- One at each end of a stack of five pouch cells in a sealed battery tube; it centres the stack and stops it turning.
- Datum: the tube's axis and the holder's outer face, which rests on the cap's rim, at one end through a foam ring squeezed to 2 mm.
- Stack: 54 x 54 mm, 70 long, cell edges rounded 2.5. Tabs, 10 wide and 0.3 thick, lie on one end only, the one away from the foam ring, 15 mm either side of the middle. Terminal tabs there stand outward by 8 mm, and thin balancer leads leave beside them.
- Tube bore 81 mm, less a 0.25 mm insulating sleeve round stack and holders.
- Two 3.2 mm leads and one 2 mm lead run past the cells.
- Each cap has a 3 mm hole, 5.5 deep, at 29.5 and 17 mm from the axis; its mouth lies 8 mm beyond the holder at one end and 10 mm at the other.
- The pack weighs about 0.45 kg.
- Must insulate. 500 a year.

It has to insulate, and 500 a year don't repay a mould, so it is printed in PA12.

The disc is 80 mm across, which leaves 0.25 mm round the sleeve in the 81 mm bore, and 14 mm high. A closed pocket, 54.4 mm square, takes 11.5 mm of the stack. The cells stand on two ledges along its sides; between these the floor lies 0.5 mm lower, so the tabs bear no load.

Walls are 1.4 mm and the floor 2 mm, with the space between pocket and rim left hollow to save weight. Two slots, 5 mm wide, let the terminal tabs and balancer leads out. Four 7 mm holes beside the pocket pass the long leads, whichever way round the holder sits.

A finger 13 mm long enters the cap's hole by 5 mm at one end and 3 mm at the other, and so keys the pack. It is 4.8 mm thick at its root and 2.8 mm in the hole, with a tapered tip to find it.

The model, in CadQuery:

```python
"""Cell holder."""

import cadquery as cq

SIDES = (1, -1)
BATTERY_BORE = 81
CELL = (10, 54, 70)
CELL_EDGE_R = 2.5
POLE_Y = 15
HOLDER_D = BATTERY_BORE - 1
HOLDER_HIGH = 14
HOLDER_FLOOR = 2
HOLDER_WALL = 1.4
HOLDER_POCKET, CELL_Z = CELL[1] + 0.4, 2.5  # closed all round; the cells stand on its ledges, and their tabs lie free between these
TAB_ROOM, TAB_SLOT = 48, 5  # between the ledges; for the terminal tabs and the balancer's leads
LEAD_WAY_D, LEAD_WAY_R = 7, 32.5  # beside the cells
HOLDER_KEY, KEY_X, KEY_Y = [(2, -13), (2.8, -12.4), (2.8, -7.5), (4.8, -6.5), (4.8, 0)], 29.5, 17  # a finger on each holder enters a hole in its cap, so that the pack can't turn


def turned(outside):
    """A turned piece from its outline of diameters and heights."""
    points = [(0, outside[0][1]), *((d / 2, z) for d, z in outside), (0, outside[-1][1])]
    return cq.Workplane("XZ").polyline(points).close().revolve(360, (0, 0), (0, 1))


pocket = (
    cq.Workplane("XY", origin=(0, 0, CELL_Z))
    .rect(HOLDER_POCKET, HOLDER_POCKET)
    .extrude(HOLDER_HIGH)
    .edges("|Z")
    .fillet(CELL_EDGE_R)
)

# hollow between the pocket's walls and the rim, and under the tabs
hollow_outline = (
    cq.Sketch()
    .circle(HOLDER_D / 2 - HOLDER_WALL)
    .rect(HOLDER_POCKET + 2 * HOLDER_WALL, HOLDER_POCKET + 2 * HOLDER_WALL, mode="s")
    .rect(HOLDER_POCKET, TAB_ROOM)
)
hollow = cq.Workplane("XY", origin=(0, 0, HOLDER_FLOOR)).placeSketch(hollow_outline).extrude(HOLDER_HIGH)

tab_slots = (
    cq.Workplane("XY")
    .pushPoints([(0, side * POLE_Y) for side in SIDES])
    .rect(HOLDER_POCKET, TAB_SLOT)
    .extrude(HOLDER_FLOOR)
)
lead_ways = (
    cq.Workplane("XY")
    .polarArray(LEAD_WAY_R, 0, 360, 4)
    .circle(LEAD_WAY_D / 2)
    .extrude(HOLDER_FLOOR)
)

holder = (
    cq.Workplane("XY")
    .circle(HOLDER_D / 2)
    .extrude(HOLDER_HIGH)
    .cut(pocket)
    .cut(hollow)
    .cut(tab_slots)
    .cut(lead_ways)
    .union(turned(HOLDER_KEY).translate((-KEY_X, KEY_Y, 0)))
)

result = holder
```
